- The last piece of a 30 kg robot arm: it carries whatever tool the customer mounts.
- Tool side: ISO 9409-1-63-4-M6, so four M6 on a 63 mm circle, a 40 mm pilot bore, a 6 mm dowel and an outside of 80 mm.
- Joint side (datum): a hub with a 23 mm spigot 5 mm long, eight M4 threads 9 mm deep on a 31 mm circle, facing the tool, and a slot on that circle for a 4 mm dowel. A friction shim, 24 to 47 mm across and 0.2 mm thick, lies between. The joint's neck around it is 98 mm; at zero, its mark stands opposite the slot.
- It must come off from the tool's side, with the joint left closed.
- Peak loads: 229 N m bending from J5, 454 N m bending from J4 when its axis lies square to this joint's, 123 N m twist.
- An air hose of 6 mm and a 3 mm lead pass through the centre.
- The joint's zero position must be visible from outside.
- 200 a year.

The only way to the hub's screws is through the tool's own pilot bore. So a well of 39.5 mm runs up behind the 40 mm pilot, just wide enough for M4 heads on the 31 mm circle, which reach 38. A floor of 12.4 mm remains under the heads, and M4 x 20 screws then bite 7.4 mm into the hub, past the shim.

At about 5 kN each, the eight screws press with 40 kN. On the friction shim that holds 40 × 0.4 × 15.5 = 248 N m of twist, against 123. The face stays shut to 40 × 7.4 = 296 N m of bending. That is enough for J5's 229, but J4's peak of 454 opens it: 158 N m are missing. The hub sets the screws and the shim, so this flange can't make them up. J4's designer is asked to limit that drive to 180 N m, which costs it 274 of its 454, and the flange goes on no arm without that limit: J5 can bend the face at the same time, square to J4, and together they then reach √(180² + 229²) = 291 N m.

It is turned from 6061 in two chuckings, with one face at each end. The drum matches the 98 mm neck for 27 mm and then steps to 80 mm (h8) for the tool's face; the whole is 36 mm long, which leaves room for M6 threads 15 mm deep. The 80 mm are the standard's outside: a face of 85 is 5 mm too wide for a tool that is centred there. 5.5 mm of wall remains outside the M6 threads. A small notch milled in the rim marks zero. Hose and lead pass the 23 mm bore.

CAD program (FreeCAD, mm):

```python
"""Tool flange."""

import math

import FreeCAD as App
import Part
from FreeCAD import Vector

LEAD = 0.5  # lead-in chamfer
GRIP = 0.02  # interference of a dowel
PILOT_LENGTH = 5
MARK_D, MARK_DEPTH, MARK_LENGTH = 1.6, 0.4, 9  # zero marks
PITCH = {2.5: 0.45, 3: 0.5, 4: 0.7, 5: 0.8, 6: 1, 8: 1.25, 10: 1.5, 12: 1.75, 14: 2}
RUN_OUT = {m: 2 * pitch for m, pitch in PITCH.items()}  # thread beyond a screw's tip
CORE = {2.5: 2.05, 3: 2.5, 4: 3.3, 5: 4.2, 6: 5, 8: 6.8, 10: 8.5, 12: 10.2, 14: 12}
CLEAR = {2.5: 2.9, 3: 3.4, 4: 4.5, 5: 5.5, 6: 6.6, 8: 9, 10: 11, 12: 13.5, 14: 15.5}

neck = 98  # diameter of neck and branch
pilot = 23  # joint face: pilot bore
face_screws = (8, 4, 31)  # joint face: count, thread, circle
face_thread = 9
dowel = (4, 12)  # ISO 2338
dowel_depth = 7
collar_screw = 20  # length
face_grip = face_thread - RUN_OUT[face_screws[1]]
collar_floor = collar_screw - face_grip

TOOL_DRUM, TOOL_LENGTH, TOOL_FACE = 27, 36, 80  # the face's outside is turned to h8, for tools that are centred on it
TOOL_SCREWS, TOOL_PILOT, TOOL_DOWEL = (4, 6, 63), 40, 6  # ISO 9409-1-63-4-M6
TOOL_THREAD, TOOL_DOWEL_DEPTH, TOOL_WELL = 15, 8, 39.5  # the well takes the hub's screws
UP, DOWN = Vector(0, 0, 1), Vector(0, 0, -1)


def outline(corners):
    """Corners (diameter, z) or (diameter, z, chamfer) of a closed half section, as points in the XZ plane."""
    plain, points = [Vector(c[0] / 2, 0, c[1]) for c in corners], []
    for k, corner in enumerate(corners):
        if len(corner) > 2:
            for p in (plain[k - 1], plain[(k + 1) % len(plain)]):
                points.append(plain[k] + (p - plain[k]).normalize() * corner[2])
        else:
            points.append(plain[k])
    return points


def half_section(corners):
    points = outline(corners)
    return Part.Face(Part.makePolygon(points + points[:1]))


def polar(radius, angle):
    return radius * math.cos(math.radians(angle)), radius * math.sin(math.radians(angle))


def circle_of(screws, start=0):
    count, _, diameter = screws
    return [polar(diameter / 2, start + k * 360 / count) for k in range(count)]


def holes(z, direction, spots, diameter, depth):
    return [Part.makeCylinder(diameter / 2, depth, Vector(x, y, z), direction) for x, y in spots]


def tapped(z, direction, spots, m, depth):
    """Blind threads, drilled three pitches deeper."""
    return holes(z, direction, spots, m, depth) + holes(z, direction, spots, CORE[m], depth + 3 * PITCH[m])


def mark_spot(diameter, angle):
    return polar(diameter / 2 + MARK_D / 2 - MARK_DEPTH, angle)


def dowel_spots():
    """One dowel on the screws' circle, between two of them."""
    return [(0, face_screws[2] / 2)]


def face_spots():
    return circle_of(face_screws, 180 / face_screws[0])


def through_face(z, direction):
    """What is screwed to a tapped hub from behind: a circle of clearance holes, and the dowel's hole."""
    return (holes(z, direction, face_spots(), CLEAR[face_screws[1]], collar_floor)
            + holes(z, direction, dowel_spots(), dowel[0] - GRIP, dowel_depth))


TOOL_SPOTS, TOOL_DOWEL_SPOT = circle_of(TOOL_SCREWS, 45), (TOOL_SCREWS[2] / 2, 0)
TOOL_MARK = mark_spot(neck, 270)


def tool_flange_section():
    low, recess = -TOOL_LENGTH, PILOT_LENGTH + 1
    return [(TOOL_PILOT, low, LEAD), (TOOL_FACE, low, LEAD), (TOOL_FACE, -TOOL_DRUM), (neck, -TOOL_DRUM, 1.5), (neck, 0, LEAD), (pilot, 0, LEAD),
            (pilot, -collar_floor, LEAD), (TOOL_WELL, -collar_floor), (TOOL_WELL, low + recess), (TOOL_PILOT, low + recess)]


def make_tool_flange():
    flange = half_section(tool_flange_section()).revolve(Vector(0, 0, 0), Vector(0, 0, 1), 360)
    cutters = through_face(0, DOWN)
    cutters += holes(0, DOWN, [TOOL_MARK], MARK_D, MARK_LENGTH)
    cutters += tapped(-TOOL_LENGTH, UP, TOOL_SPOTS, TOOL_SCREWS[1], TOOL_THREAD)
    cutters += holes(-TOOL_LENGTH, UP, [TOOL_DOWEL_SPOT], TOOL_DOWEL - GRIP, TOOL_DOWEL_DEPTH)
    for cutter in cutters:
        flange = flange.cut(cutter)
    return flange.removeSplitter()


result = make_tool_flange()
Part.show(result)
```
